A Z-section V-belt from a 45 mm pulley at 1,500 rpm has to turn a polisher's spindle at 241 rpm through this part, with up to 16 N m. Measured down from the spindle's shoulder, its 25 mm end is 27.5 mm long with an 8 × 7 × 20 mm key, and an M8 screw with a 36 mm washer closes it; the belt's mid-plane is at 23 mm; an inductive sensor of 1.5 mm range looks down at 88 mm radius with its face at 14 mm, and needs six pulses a turn; and the room is a well of 149 mm radius between 11 and 37 mm, whose ceiling drops to 17 mm inside 74 mm radius, with a 64 mm opening above it for a hub. The well is dry, and we build 120 machines a year.

The speeds ask for a pitch diameter of 45 × 1,500 / 241 = 280 mm, which makes the pulley 285 mm outside. Turning that from solid would waste most of the metal, so it is sand cast in iron. The 6 mm web stays as cast; groove and bore are turned in one chucking, so that the belt runs true.

The groove has 38°, because a V-belt's flanks close only a little as it bends round so large a pulley. The rim is 16 mm wide and keeps 6.5 mm of iron under the groove.

Six bosses on the web pass 1 mm under the sensor. Between them lie six 48 mm holes, which lighten the pulley. The web itself is 6 mm from the sensor, beyond its range.

The hub is 48 mm across and 28 mm long, 0.5 mm more than the spindle's end, so the washer clamps it. On the key, 16 N m gives 1,280 N / (12 × 2.6 mm) = 41 MPa.

The model, in CadQuery:

```python
"""Spindle pulley. Its axis is z, upward; the spindle's shoulder, from which the brief measures down, is at z = 97."""

import math
import cadquery as cq

PULLEY_SEAT_D = 25
PULLEY_SHOULDER = 97
SPINDLE_KEY = (8, 7, 20)
SPINDLE_KEYWAY = 3.3
BELT_Z = 74
RIM_W = 16
GROOVE_DEEP = 9
SPINDLE_GROOVE_ANGLE = 38
RIM_LOW, RIM_HIGH, RIM_BORE = BELT_Z - RIM_W / 2, BELT_Z + RIM_W / 2, 254
HUB_D, HUB_LOW, WEB_LOW, WEB_TOP = 48, 69, 71, 77
WEB_HOLES, WEB_HOLE_D, WEB_HOLE_R = 6, 48, 88
TARGET_D = 16
BELT_W = 10  # width across the top
BELT_PITCH_H = 2.5  # pitch line below the top
BELT_ANGLE = 40  # angle between the flanks
BELT_D1 = 280  # pitch diameter of pulley 1


def section(*points):
    """Half section of a round piece: (radius, height), or (radius, height, rounding)."""
    outline = [point[:2] for point in points]
    half = cq.Sketch().polygon(outline + outline[:1])
    for r, z, rounding in (point for point in points if len(point) == 3):
        half = half.vertices(cq.selectors.NearestToPointSelector((r, z, 0))).fillet(rounding).reset()
    return cq.Workplane("XZ").placeSketch(half)


def belt_groove(datum_d, angle):
    """The groove of a pulley for a Z belt (ISO 4183), from below upward. The belt's flanks close to this angle as it bends."""
    r, slope = datum_d / 2 + BELT_PITCH_H, math.tan(math.radians(angle / 2))
    mouth = BELT_W / 2 - BELT_PITCH_H * (math.tan(math.radians(BELT_ANGLE / 2)) - slope)
    floor = mouth - GROOVE_DEEP * slope
    return [(r, BELT_Z - mouth), (r - GROOVE_DEEP, BELT_Z - floor), (r - GROOVE_DEEP, BELT_Z + floor), (r, BELT_Z + mouth)]


def pulley_casting():
    """Hub, web and rim; the mould parts at the web's underside."""
    hub, rim, r = HUB_D / 2, RIM_BORE / 2, BELT_D1 / 2 + BELT_PITCH_H
    casting = section(
        (0, HUB_LOW), (hub, HUB_LOW), (hub + 2, WEB_LOW, 3), (rim - 0.5, WEB_LOW, 3), (rim, RIM_LOW),
        (r, RIM_LOW), (r, RIM_HIGH), (rim, RIM_HIGH), (rim - 0.5, WEB_TOP, 3),
        (hub + 2, WEB_TOP, 4), (hub, PULLEY_SHOULDER), (0, PULLEY_SHOULDER),
    ).revolve()
    target = section(
        (0, WEB_LOW), (TARGET_D, WEB_LOW), (TARGET_D, WEB_TOP), (TARGET_D / 2 + 0.5, WEB_TOP, 3),
        (TARGET_D / 2, RIM_HIGH), (0, RIM_HIGH),
    ).revolve().val()
    hole = section(
        (0, WEB_LOW), (WEB_HOLE_D / 2, WEB_LOW), (WEB_HOLE_D / 2 + 0.5, WEB_TOP), (0, WEB_TOP),
    ).revolve().val()
    targets = cq.Workplane("XY").polarArray(WEB_HOLE_R, 0, 360, WEB_HOLES).eachpoint(lambda loc: target.moved(loc))
    holes = cq.Workplane("XY").polarArray(WEB_HOLE_R, 180 / WEB_HOLES, 360, WEB_HOLES).eachpoint(lambda loc: hole.moved(loc))
    return casting.union(targets).cut(holes)


bore = PULLEY_SEAT_D / 2
groove = section(*belt_groove(BELT_D1, SPINDLE_GROOVE_ANGLE)).revolve()
seat = section(
    (0, HUB_LOW), (bore, HUB_LOW), (bore, PULLEY_SHOULDER - 0.5), (bore + 0.5, PULLEY_SHOULDER), (0, PULLEY_SHOULDER),
).revolve()
keyway = cq.Workplane("XY", origin=(0, 0, HUB_LOW)).box(
    bore + SPINDLE_KEYWAY, SPINDLE_KEY[0], PULLEY_SHOULDER - HUB_LOW, centered=(False, True, False)
)

result = pulley_casting().cut(groove).cut(seat).cut(keyway)
```
